On the hand of an underwater arm, a 34.5 mm front tube screws onto a 37.6 mm coupling. This ring sits between them, sets how far the tube goes on, and guards the step, which rubs on whatever the hand reaches past.

- Datum: the coupling's shoulder, whose flat face ends at 36.4 mm diameter. A 29.96 mm spigot stands on it.
- An O-ring groove in the spigot begins 2.9 mm from the datum. It must lie inside the front tube's 30 mm mouth, past that mouth's 0.5 mm lead-in.
- The tube's end face is flat from 31 to 33.9 mm diameter and is tightened hard against the ring.
- Lines and weed must slide over the step from the tip side.
- Coupling and tube are anodised aluminium. Their spigot joint goes together wet with a PTFE jointing compound.
- Sea water and grit. 200 a year.

Thickness comes first, because it places the seal. At 1.9 mm, plus the tube's 0.5 mm lead-in, the O-ring groove still lies 0.5 mm further in, on smooth bore.

The ring is clamped between two flat faces, so it needs no fastening of its own. A 30 mm bore slips over the spigot and centres it. Chamfers of 0.3 mm at both ends of the bore keep it off the corner at the shoulder.

Outside, the rim is 36.4 mm across, as wide as the coupling's flat face. It has no chamfer at the shoulder, and runs straight for 0.6 mm. From there a cone runs down to 33.9 mm at the tube's end face in 1.3 mm, which carries lines and weed over the step.

Fine line sets both of those diameters. A 36.2 mm rim with a 0.3 mm chamfer, and a cone that stopped at the tube's 34.5 mm, would leave a notch 0.3 mm wide at each joint, whose far wall is square, 0.3 mm high at the tube and 0.4 mm at the coupling. With this rim the coupling's own chamfer carries on where the ring ends. At the tube a V 0.3 mm deep is left, and line climbs out of it on the cone, at 44 degrees.

I turn it from 316 bar. The step is where the hand rubs, and steel wears there without a coating to lose. In sea water it would pit the aluminium wherever the anodising is broken, so its bore and both its faces get the jointing compound too.

CAD program (build123d, mm):

```python
"""Front ring. z = 0 lies on the coupling's shoulder, and the tip is toward -z.
Depths count toward the tip from the far end of the arm, which puts the shoulder at 256.6."""

import math
from collections import namedtuple
from build123d import *

FRONT_D = 34.5
EDGE = 0.3
FRONT_RING_D = 36.4
FRONT_RING_TOP = 256.6
FRONT_TOP = 258.5
FRONT_MOUTH_D = 30
Profile = namedtuple("Profile", "top outside inside grooves threads", defaults=((), (), ()))


def hung(top, outside, inside=(), grooves=(), threads=()):
    """A profile given by depths; its origin lies in its upper face."""
    def rows(lands):
        return [(d, top - depth, *edge) for d, depth, *edge in lands]
    return Profile(0, rows(outside), rows(inside), [g._replace(top=top - g.top) for g in grooves],
                   [t._replace(top=top - t.top, end=top - t.end) for t in threads])


def contour(profile, side):
    """(radius, z) from the top down, outside (1) or inside (-1). A land is (diameter, lower end, chamfer); a pair of diameters is a cone."""
    lands = (profile.outside if side > 0 else profile.inside) or [(0, profile.outside[-1][1])]
    radii = [(d[0] / 2, d[1] / 2) if isinstance(d, tuple) else (d / 2, d / 2) for d, *_ in lands]
    points, top = [], profile.top
    for k, (_, end, *edge) in enumerate(lands):
        before = side * (radii[k][0] - radii[k - 1][1]) if k else math.inf
        after = side * (radii[k][1] - radii[k + 1][0]) if k + 1 < len(lands) else math.inf
        for r, z, step, way in ((radii[k][0], top, before, -1), (radii[k][1], end, after, 1)):
            c = min(edge[0] if edge else EDGE, step, 0.45 * (top - end)) if r and radii[k][0] == radii[k][1] else 0
            points += [(r, z + way * c), (r - side * c, z)][::way] if c > 0.01 else [(r, z)]
        top = end
    return [p for k, p in enumerate(points) if not k or math.dist(p, points[k - 1]) > 1e-6]


def groove_section(groove):
    mouth = groove.mouth + math.copysign(0.02, groove.mouth - groove.root)
    with BuildSketch() as section:
        with Locations((groove.mouth / 2 if groove.vee else (mouth + groove.root) / 4, groove.top - groove.width / 2)):
            if groove.vee:
                RegularPolygon(groove.width / 2, 4)
            else:
                Rectangle(abs(mouth - groove.root) / 2, groove.width)
    return section.sketch


def half_section(profile):
    with BuildSketch(Plane.XZ) as section:
        Polygon(*contour(profile, -1), *contour(profile, 1)[::-1], align=None)
        for groove in profile.grooves:
            add(groove_section(groove), mode=Mode.SUBTRACT)
    return section.sketch


# The rim's corner stays sharp, and the cone ends inside the tube's chamfer: line from the tip meets no square wall.
FRONT_RING = hung(FRONT_RING_TOP, [(FRONT_RING_D, FRONT_RING_TOP + 0.6, 0), ((FRONT_RING_D, FRONT_D - 2 * EDGE), FRONT_TOP)], [(FRONT_MOUTH_D, FRONT_TOP)])

with BuildPart() as ring:
    revolve(half_section(FRONT_RING), Axis.Z)

result = ring.part
```
